This is the lowest and largest tube in each stile of a telescopic ladder; a smaller tube slides inside it. Heights are below its top end, angles from the side facing the rungs.

- Collars with a 68.2 mm bore fit round it; the upper one rests on its top end.
- The inner tube's bearings measure up to 65.2 mm across. A seal ring in the lower one presses on the bore.
- An 8 mm latch pin with a chamfered tip enters at 12 mm, 0°. Its guide leaves it 0.25 mm of play up and down. It must still enter when the tube hangs 0.5 mm low.
- Round 6 mm catches in the collars engage at 16.5 and 316.5 mm, 180°.
- Four 9.8 mm pegs of a support ring engage at 319 mm, at 45°, 135°, 225° and 315°.
- The tube stands on a plate 503 mm down. A 4 mm rivet holds the foot at 494 mm, on the ladder's front.
- Loads: 1,420 N down through the pin, 113 N·m of bending.
- Outdoors and damp. 100,000 a year, for left and right stiles.

The collars and the inner bearings leave room for a 68 mm tube with a 1.2 mm wall, which gives the wider bearing 0.2 mm a side. The pin then bears at 1,420 / (8 x 1.2) = 148 MPa. That calls for 6061-T6, which yields at 240 MPa; bending adds little, about 27 MPa. The tube is extruded, drawn to size for an even bore, sawn to 503 mm, drilled in a jig and anodised.

The pin hole is 8.5 mm and sits 0.2 mm high, at 11.8 mm. In a tube hanging 0.5 mm low it is then 0.3 mm below the pin's line. Its clearance takes up 0.25 mm of that; for the other 0.05 mm the chamfer guides the pin down within its play, so it still enters. The catch holes are 7 mm, which gives the catches 0.5 mm all round, and the peg holes are 10 mm. The foot's rivet hole is drilled both front and back, so one tube serves either stile. All holes are round and of stock drill sizes, and they are deburred because a bearing and a seal slide past them.

The part in OpenSCAD (millimetres):

```openscad
// Tube 2. The stile tube under rung n; origin at its top, +x toward the rung.

$fn = 96;

PITCH = 300;
FIRST_RUNG = 190;
BASE_D = 68;
TUBE_WALL = 1.2;
RUNG_Z = 14;
RIVET_HOLE = 4.1;
TUBE_TOP = 26; // height of the tube's top above the underside of its bracket, the upper collar
TAB_BARB = 9.5;
TAB_HOLE = 7;
PIN_HOLE = 8.5;
HOLE_SHIFT = 0.2; // a tube's pin hole sits so much higher and its lock hole so much lower, so that they line up when it hangs
SEAT_H = 14;
SEAT_HOLE = 10;
SEAT_PEGS = [45, 135, 225, 315];
FOOT_RIVET = 22;
SOLE = 10;
PLATE_T = 3;

tube_r = BASE_D / 2;
level = FIRST_RUNG + PITCH; // the underside of bracket 2, along the stile
tube_length = level + TUBE_TOP - SOLE - PLATE_T;
pin = TUBE_TOP - RUNG_Z;
tab = TUBE_TOP - TAB_BARB;
eps = 0.01;

// A hole of diameter d through one wall, so far down from the tube's top.
module tube_hole(d, down, turn) {
    rotate([0, 0, turn])
        translate([tube_r - 3 * TUBE_WALL, 0, -down])
            rotate([0, 90, 0])
                cylinder(d = d, h = 3 * TUBE_WALL + eps);
}

difference() {
    translate([0, 0, -tube_length])
        linear_extrude(tube_length)
            difference() {
                circle(tube_r, $fn = 192);
                circle(tube_r - TUBE_WALL, $fn = 192);
            }

    tube_hole(PIN_HOLE, pin - HOLE_SHIFT, 0);
    for (down = [tab, tab + PITCH])
        tube_hole(TAB_HOLE, down, 180);
    for (turn = SEAT_PEGS)
        tube_hole(SEAT_HOLE, TUBE_TOP + PITCH - SEAT_H / 2, turn);
    for (turn = [90, 270])
        tube_hole(RIVET_HOLE, level + TUBE_TOP - FOOT_RIVET, turn);
}
```
